- Covers the air inlet at the back of a misting robot and holds its dust filter. Users take it off by hand, without tools, to reach a drain tap.
- Datum: middle of the inlet, on the housing's outer face.
- Housing wall: 3.5 mm ABS. A recess of 158 × 108 mm, 1.5 mm deep, surrounds a through-opening of 152 × 104 mm.
- Filter: foam, 146 × 92 × 8 mm, centred 2.5 mm above the datum. It may be notched.
- Air flow: 22 m³/h inward, as quietly as possible.
- Room: the tap's end is 19 mm behind the outer face.
- It must stay on over door strips, and survive weekly removal.
- Yearly number: 1,000.

The face is a 1.5 mm ABS plate with 42 slots of 44 × 3.2 mm. They open about 5,900 mm², so the air enters at 0.0061 / 0.0059 = 1 m/s, which is quiet. A frame behind the plate, 8 mm deep, grips the filter. The plate reaches down to where the bottom hooks' barbs begin, 0.1 mm short of the opening's edge. If it ended 3.4 mm higher, a slit of 3.5 × 152 mm, about 530 mm², would lead air past the frame.

The finger pocket is open above and below, so a strip of the filter's foam, 46 × 16 × 5 mm, is glued to its floor. It stands out 1 mm above, behind the catch's bar, and 4 mm below, against the filter's notch. Bar and finger press into it easily: squeezed to 2 mm, it leaves the finger 9 of the pocket's 11 mm. Slits of 0.1 × 152 mm under the plate and 0.7 × 34 mm over the bar stay open, together about 40 mm².

Two fixed hooks hold the bottom edge. At the top, one ramped catch laps the wall by 0.8 mm and sits on a bar 1.5 mm thick, free over 45 mm. Letting go bends the bar by 0.8 mm: 12 × 2,200 × 0.8 × 1.5 / 45² = 16 MPa, low enough for weekly use, at roughly 6 N across the pull. The ramp stands at 45°, so with friction of 0.3 the catch lets go at 6 × 1.3 / 0.7 = 11 N.

A finger pocket, 44 mm wide and 11 deep, lies just below the catch, so the pull acts where the grille must let go. It takes up the filter's notch and stays clear of the tap. Its lower lip, which the finger pulls, is 8.7 mm high, 1.5 thick and 44 long. Levered about the bottom hooks, the pull there is 11 × 104 / 89 = 13 N, and 13 × 44 / 8 × 6 / (8.7 × 1.5²) = 22 MPa, where ABS yields at about 40. That is why the middle bank stops at 12 slots: one more would leave a lip of 2.5 mm, which would see 76 MPa.

Hooks would normally need slides in the mould. Here the plate ends where the bottom hooks' barbs begin and is cut away in front of the catch, so the mould's front half reaches past it and forms their undersides.

CAD program (FreeCAD, mm):

```python
"""Grille."""

import math
import FreeCAD as App
import Part
from FreeCAD import Vector


def tan(degrees):
    return math.tan(math.radians(degrees))


DRAFT = 1
SHUT_OFF = 4  # the lean of an edge along which the mould's halves meet
HOUSING_WALL = 3.5
GRILLE_W = 158
GRILLE_H = 108
LOUVRE_W, LOUVRE_H, LOUVRE_PITCH, LOUVRE_BANK, LOUVRES = 44, 3.2, 6.2, 51, 15
POCKET_LIP, POCKET_TOP, POCKET_DEPTH = 38, 50, 11  # the grille's finger pocket
FILTER, FILTER_RISE, FRAME_ROOT_R = (146, 92, 8), 2.5, 0.7


def outline(w, h, r, x=0, y=0, z=0):
    """A rectangle of w by h about (x, y, z), its corners rounded by r."""
    a, b = w / 2, h / 2
    if not r:
        corners = [(-a, -b), (a, -b), (a, b), (-a, b), (-a, -b)]
        return Part.makePolygon([Vector(x + u, y + v, z) for u, v in corners])
    arcs = []
    for u, v, start in ((a - r, -b + r, -90), (a - r, b - r, 0), (-a + r, b - r, 90), (-a + r, -b + r, 180)):
        turns = [math.radians(start + t) for t in (0, 45, 90)]
        arcs.append([Vector(x + u + r * math.cos(t), y + v + r * math.sin(t), z) for t in turns])
    edges = []
    for i, arc in enumerate(arcs):
        edges.append(Part.Arc(*arc).toShape())
        edges.append(Part.LineSegment(arc[2], arcs[(i + 1) % 4][0]).toShape())
    return Part.Wire(edges)


def pad(w, h, r, z0, z1, draft=DRAFT, y=0):
    """A rounded block of w by h at z0 that narrows toward z1."""
    less = abs(z1 - z0) * tan(draft)
    wires = []
    for z, d in ((z0, 0), (z1, less)):
        wires.append(outline(w - 2 * d, h - 2 * d, max(r - d, 0.3) if r else 0, 0, y, z))
    return Part.makeLoft(wires, True, True)


def level_edges(body, z):
    return [e for e in body.Edges if all(abs(v.Z - z) < 0.001 for v in e.Vertexes)]


GRILLE_HOOKS = [(0, 1, 10, POCKET_TOP + 0.7, 51.9, 0.9), (-45, -1, 4, 44.5, 51.9, 0), (45, -1, 4, 44.5, 51.9, 0)]
BARB_Y, BARB_Z = GRILLE_H / 2 - 1.2, -HOUSING_WALL - 0.1


def finger_pocket(grow=0, top=-1.5):
    """Open above and below, where a strip of foam closes it; the upper edge leans from behind the catch's bar."""
    pocket = pad(LOUVRE_W + 2 * grow, POCKET_TOP - POCKET_LIP, 0, top, -POCKET_DEPTH - grow, DRAFT, (POCKET_TOP + POCKET_LIP) / 2)
    lean = tan(SHUT_OFF)
    high, low = 0, -20
    side = [
        (POCKET_LIP + (top - high) * lean, high),
        (POCKET_TOP - 0.1 + (high + 7) * lean, high),
        (POCKET_TOP - 0.1 + (low + 7) * lean, low),
        (POCKET_LIP + (top - low) * lean, low),
    ]
    wire = Part.makePolygon([Vector(-LOUVRE_W, y, z) for y, z in side + side[:1]])
    return pocket.common(Part.Face(wire).extrude(Vector(2 * LOUVRE_W, 0, 0)))


def filter_room():
    """Rounded at its root above and below; at the sides the louvres run up to the frame."""
    span = (-1.5, -1.5 - FILTER[2], -DRAFT, FILTER_RISE)
    room = pad(FILTER[0] - 0.4, FILTER[1] - 0.2, 0, *span)
    roots = [e for e in level_edges(room, span[0]) if abs(e.Vertexes[0].Y - e.Vertexes[-1].Y) < 0.001]
    room = room.makeFillet(FRAME_ROOT_R, roots)
    return room.common(pad(FILTER[0] - 0.4, FILTER[1] - 0.2, 1, *span))


# the lower edge is level with the bottom hooks' necks
grille = Part.Face(outline(GRILLE_W - 1, GRILLE_H - 2.6, 4.5, 0, 0.8)).extrude(Vector(0, 0, -1.5))

# The frame that holds the filter
frame = pad(FILTER[0] + 3, FILTER[1] + 3, 2.5, -1.5, -1.5 - FILTER[2], DRAFT, FILTER_RISE)
grille = grille.fuse(frame).removeSplitter()
frame_root = [
    e for e in level_edges(grille, -1.5)
    if abs(e.CenterOfMass.x) < FILTER[0] / 2 + 2 and abs(e.CenterOfMass.y - FILTER_RISE) < FILTER[1] / 2 + 2
]
grille = grille.makeFillet(FRAME_ROOT_R, frame_root)
grille = grille.cut(filter_room())
grille = grille.cut(Part.makeBox(LOUVRE_W + 1, 10, POCKET_DEPTH - 1.5, Vector(-(LOUVRE_W + 1) / 2, POCKET_TOP - 5, -POCKET_DEPTH)))
grille = grille.fuse(finger_pocket(1.5)).removeSplitter()
grille = grille.cut(finger_pocket())
grille = grille.fuse(pad(LOUVRE_W + 12, 1.5, 0, -1.5, -7, DRAFT, POCKET_TOP + 0.55)).removeSplitter()

openings = [outline(LOUVRE_W, GRILLE_H - 2 * POCKET_LIP + 1, 0.5, 0, GRILLE_H / 2)]
for bank in (-1, 0, 1):  # the middle one stops lower, and leaves a firm lip for the finger
    for k in range(LOUVRES - (0 if bank else 3)):
        openings.append(outline(LOUVRE_W, LOUVRE_H, 1, bank * LOUVRE_BANK, LOUVRE_PITCH * k - 41))
grille = grille.cut([Part.Face(wire).extrude(Vector(0, 0, -1.5)) for wire in openings])

for x, way, width, root, neck, ramp in GRILLE_HOOKS:
    barb = [(root, -1.5), (neck, -1.5), (neck, BARB_Z), (BARB_Y, BARB_Z - ramp), (BARB_Y, BARB_Z - ramp - 0.5), (root, -7)]
    wire = Part.makePolygon([Vector(x - width / 2, way * y, z) for y, z in barb + barb[:1]])
    grille = grille.fuse(Part.Face(wire).extrude(Vector(width, 0, 0)))

result = grille.removeSplitter()
Part.show(result)
```
